Behind each end of a cable duct's door, two arms carry the door's hinge pins and would sway separately when someone pulls the open door sideways with 50 N a pin. A brace is needed between them, 24,000 a year in V-0 material. With y measured from the duct's back, the pins stand at y 268. The arms' webs face each other 130 mm apart and are 3 thick, with 5.5 holes at y 192.5 and 223.5 for 5 × 14 thread-forming screws driven from outside. Each web lies in a pocket 18 high that ends at y 230. The door's back comes to y 233, and cables leaving the duct need the space behind y 185.

To make the two arms act as one frame, the brace must resist turning at its ends, not just push and pull. Two screws 31 mm apart at each end do that; a single screw would be a hinge.

The piece is 130 long and 12 high, so it enters the 18 mm pockets. It is 42 deep at the ends, where the screws sit, and an arc on the cable side thins it to 22 in the middle, which leaves more room for cables. Its front at y 229 stays 4 mm clear of the door.

Injection moulded PC-ABS V-0 suits the shape: a 3 mm web with a 3 mm rim, 2 mm at the flat ends, and solid blocks 15 × 11 round the screws. The cored holes are 4 across and 13 deep, for the 11 mm of screw beyond the arm's web. The mould parts at mid-height, and a slide at each end forms the flat face and its holes.

The part in CadQuery (millimetres):

```python
"""Strut. A waisted plate with a rim. Screwed between two arms, it makes them a portal that holds the pins at their pitch."""

from math import radians, sqrt, tan
import cadquery as cq

DRAFT, RIB_DRAFT = 1, 0.5
FLOOR_R = 0.8  # in the upright corners of the hollow
PILOT_D = 4
PILOT_L = 13
ARM_RIM = 3
ARM_WEB = 3
PIN_X = 65
STRUT_Y, STRUT_H, STRUT_WAIST, STRUT_BLOCK = (187, 229), 12, 22, (15, 11)
STRUT_SCREWS = (STRUT_Y[0] + STRUT_BLOCK[1] / 2, STRUT_Y[1] - STRUT_BLOCK[1] / 2)


def pilot(side, y):
    """The cored hole for a frame screw, into the strut's end at +x or -x."""
    lean = tan(radians(RIB_DRAFT)) * PILOT_L / 2
    return cq.Workplane(
        obj=cq.Solid.makeCone(
            PILOT_D / 2 + lean,
            PILOT_D / 2 - lean,
            PILOT_L,
            cq.Vector(side * PIN_X, y, 0),
            cq.Vector(-side, 0, 0),
        )
    )


back, front = STRUT_Y
block_x = PIN_X - STRUT_BLOCK[0]
waist_y = front - STRUT_WAIST

# Half the plate's thickness, a little too long until its ends are trimmed
half = (
    cq.Workplane("XY")
    .moveTo(-block_x, back)
    .threePointArc((0, waist_y), (block_x, back))
    .polyline(
        [(PIN_X + 1, back), (PIN_X + 1, front), (-PIN_X - 1, front), (-PIN_X - 1, back)],
        includeCurrent=True,
    )
    .close()
    .extrude(STRUT_H / 2, taper=DRAFT)
)
half = half.faces(">Z").edges().filter(lambda e: abs(e.Center().x) < PIN_X).fillet(1)

# The hollow lies inside the rim and leaves a block round each screw
rise = waist_y - back
waist_r = (block_x**2 + rise**2) / (2 * rise)
hollow_back = waist_y - waist_r + sqrt((waist_r + ARM_RIM) ** 2 - block_x**2)
hollow_x = PIN_X + 1 - ARM_RIM
low, high = back + STRUT_BLOCK[1], front - STRUT_BLOCK[1]
outline = (
    cq.Workplane("XY")
    .moveTo(-block_x, hollow_back)
    .threePointArc((0, waist_y + ARM_RIM), (block_x, hollow_back))
    .polyline(
        [
            (block_x, low),
            (hollow_x, low),
            (hollow_x, high),
            (block_x, high),
            (block_x, front - ARM_RIM),
            (-block_x, front - ARM_RIM),
            (-block_x, high),
            (-hollow_x, high),
            (-hollow_x, low),
            (-block_x, low),
        ],
        includeCurrent=True,
    )
    .close()
)
hollow = cq.Sketch().face(outline.val()).vertices().fillet(FLOOR_R)
pocket = (
    cq.Workplane("XY", origin=(0, 0, STRUT_H / 2))
    .placeSketch(hollow)
    .extrude(-(STRUT_H - ARM_WEB) / 2, taper=DRAFT)
)
half = half.cut(pocket)

part = half.union(half.mirror("XY"))
part = part.intersect(cq.Workplane("XY").box(2 * PIN_X, 3 * front, 2 * STRUT_H))
for side in (1, -1):
    for y in STRUT_SCREWS:
        part = part.cut(pilot(side, y))

result = part
```
